- Covers the upper end of a vertical thruster duct in the deck of an underwater vehicle. Water passes both ways; an 8 mm rod must not.
- Datum: centre of the deck opening, z = 0 at the grille's face, z up.
- Pocket: 80.4 mm across at its floor, z = -6.5, opening upward by 1 degree a side.
- Duct mouth in that floor: 65 mm across. A motor 28 mm across stands on the axis below.
- Three 2.2 x 6.5 tapping screws come up through the 2 mm floor, at radius 36.5 and at 60, 180 and 300 degrees.
- Water load: about 7 N either way, besides knocks on deck.
- Fresh and salt water, sun.
- 6,000 a year.

The grille has to stop an 8 mm rod and still let a thruster breathe. Radial slats do both: 26 slots run from radius 22 to 33, with webs 1.3 mm thick. A slot is widest at its outer end, 2π x 33/26 - 1.3 = 6.7 mm. The open area is about 1,530 mm². The centre is closed; part of it lies over the motor, where no water passes anyway, and the rest costs some flow.

It is moulded in polycarbonate, because such thin slats must survive knocks. All slots run straight through, so the two mould halves shut on each other in them and no slide is needed.

A skirt 1.8 mm thick stands on the pocket's floor with 0.2 mm of play round it. Three 5 mm bosses merge into it. Their pilot holes are 5.2 mm deep for the 4.5 mm of screw that gets through the floor, and they end under a closed skin, so no screw shows on deck.

The part in build123d (millimetres):

```python
"""Grille. Face up at z = 0: a raised ring, radial slats and a closed centre."""

import math
from build123d import *

DRAFT = 0.6  # degrees, on the screw bosses
GRILLE_R, GRILLE_DEPTH, GRILLE_SLOTS = 40, 6.5, 26
GRILLE_SLOT_R, GRILLE_SLAT = (22, 33), 1.3
GRILLE_SCREW_R, GRILLE_SCREWS = 36.5, (60, 180, 300)
SMALL_BOSS = 5
SMALL_PILOT = 1.8


def polar(r, angle, x=0):
    return x + r * math.cos(math.radians(angle)), r * math.sin(math.radians(angle))


def rod(d, z0, z1, x=0, y=0, draft=0.0):
    """Upright, d across at z0; with draft it grows toward z1."""
    plane = Plane((x, y, z0), x_dir=(0.6, 0.8, 0), z_dir=(0, 0, z1 - z0))
    if not draft:
        return Solid.make_cylinder(d / 2, abs(z1 - z0), plane)
    return Solid.make_cone(d / 2, d / 2 + abs(z1 - z0) * math.tan(math.radians(draft)), abs(z1 - z0), plane)


def turned(profile):
    """A solid of revolution about Z from (radius, z) corners."""
    with BuildPart() as part:
        with BuildSketch(Plane.XZ):
            with BuildLine():
                Polyline(*profile, close=True)
            make_face()
        revolve(axis=Axis.Z)
    return part.part


def slots(r0, r1, count, web, z0, z1):
    """A ring of radial slots between webs."""
    with BuildPart() as part:
        with BuildSketch(Plane.XY.offset(z0)):
            Circle(r1)
            Circle(r0, mode=Mode.SUBTRACT)
            with PolarLocations((r0 + r1) / 2, count, 180 / count):
                Rectangle(r1 - r0 + 2, web, mode=Mode.SUBTRACT)
        extrude(amount=z1 - z0)
    return part.part


inner, outer = GRILLE_SLOT_R
with BuildPart() as part:
    add(turned([(0, -0.4), (inner - 1.5, -0.4), (inner - 1, 0), (outer, 0), (outer + 0.8, 0.6), (GRILLE_R - 1.1, 0.6), (GRILLE_R - 0.12, -0.2),
                (GRILLE_R, -GRILLE_DEPTH), (GRILLE_R - 1.8, -GRILLE_DEPTH), (GRILLE_R - 1.9, -2), (0, -2.4)]))
    add(slots(inner, outer, GRILLE_SLOTS, GRILLE_SLAT, -4, 1), mode=Mode.SUBTRACT)
    for angle in GRILLE_SCREWS:
        add(rod(SMALL_BOSS, -GRILLE_DEPTH, -1.5, *polar(GRILLE_SCREW_R, angle), DRAFT))
        add(rod(SMALL_PILOT, -GRILLE_DEPTH, -1.3, *polar(GRILLE_SCREW_R, angle)), mode=Mode.SUBTRACT)

result = part.part
```
